The drive wheel of a rubber track sits on a gearbox shaft at its inner end. Its outer end needs a fixed support on the side plate, or the belt's pull bends that shaft. Datum: the side plate's inner face, on the wheel's axis.

- Side plate: 4 mm thick, hole 12.4 mm.
- Bearing in the wheel: 15 × 28 × 7 mm. It lies between 9 and 16 mm inward of the plate; its inner ring is 19.2 mm across and stands still.
- Held from outside by an M8 × 16 screw on a washer 16 mm across and 1.6 mm thick. Threadlocker secures the screw.
- The wheel's end turns 9 mm from the plate, and only the inner ring may be touched.
- Load: 250 N from the belt, across the axis.
- Wet, with grit. Fitters must be able to take it off with one key.
- 400 a year.

Three diameters on one axis carry the load, so it is turned from 303 bar, which cuts freely and doesn't rust in the bearing.

A 15 mm journal, 7 mm long, fills the inner ring, which slides on by hand. A 19 mm shoulder bridges the 9 mm to the plate and touches only that ring. A 12 mm spigot centres the stub in the plate. It is 3.5 mm long in a 4 mm plate, so the washer clamps the plate and not the spigot's end.

The M8 thread runs right through, which leaves a tube. At the journal's root 250 N × 3.5 mm on 304 mm³ gives 3 MPa, so stress decides nothing here. The joint with the plate sees 250 N × 12.5 mm = 3.1 N m, and the screw's clamp holds that across the full 19 mm shoulder.

Round all over, the stub couldn't be relied on to come off with one key: once the clamp is gone, threadlocker or grit in the thread can turn it along with the screw. So the spigot has two flats, 10 mm across, which leave 1 mm of wall beside the thread. A driven tool mills them on the lathe. The side plate's designer is asked for two flats to match in the 12.4 mm hole, 10.4 mm across, because in a round hole the stub would still turn. Between them it turns by less than 8° from stop to stop, then stands still while the screw comes out.

The model, in FreeCAD:

```python
"""Wheel stub."""

import FreeCAD as App
import Part
from FreeCAD import Vector

B6902 = (15, 28, 7)
PLATE = 4
TRACK_U = 190
TRACK_WIDTH = 110
LEAD_IN = 0.5
SIDE_U = 254
STUB_SPIGOT = 12
STUB_FLATS = 10  # across; the side plate's hole needs two to match, 10.4 across
SHOULDER = 19

STUB_REACH = SIDE_U - TRACK_U - TRACK_WIDTH / 2
BOTTOM = -STUB_REACH - B6902[2]
TOP = PLATE - 0.5

bearing_lead_in = Part.makeCone(B6902[0] / 2 - LEAD_IN, B6902[0] / 2, LEAD_IN, Vector(0, 0, BOTTOM))
bearing_seat = Part.makeCylinder(B6902[0] / 2, B6902[2] - LEAD_IN, Vector(0, 0, BOTTOM + LEAD_IN))
shoulder = Part.makeCylinder(SHOULDER / 2, STUB_REACH, Vector(0, 0, -STUB_REACH))
spigot = Part.makeCylinder(STUB_SPIGOT / 2, TOP - LEAD_IN)
spigot_lead_in = Part.makeCone(STUB_SPIGOT / 2, STUB_SPIGOT / 2 - LEAD_IN, LEAD_IN, Vector(0, 0, TOP - LEAD_IN))

stub = bearing_lead_in.multiFuse([bearing_seat, shoulder, spigot, spigot_lead_in]).removeSplitter()
stub = stub.cut(Part.makeCylinder(8 / 2, TOP - BOTTOM, Vector(0, 0, BOTTOM)))  # M8
for k in (-1, 1):  # flats by which the side plate keeps it from turning
    x = k * (STUB_FLATS + STUB_SPIGOT) / 2
    stub = stub.cut(Part.makeBox(STUB_SPIGOT, STUB_SPIGOT, PLATE, Vector(x - STUB_SPIGOT / 2, -STUB_SPIGOT / 2, 0)))

result = stub.removeSplitter()
Part.show(result)
```
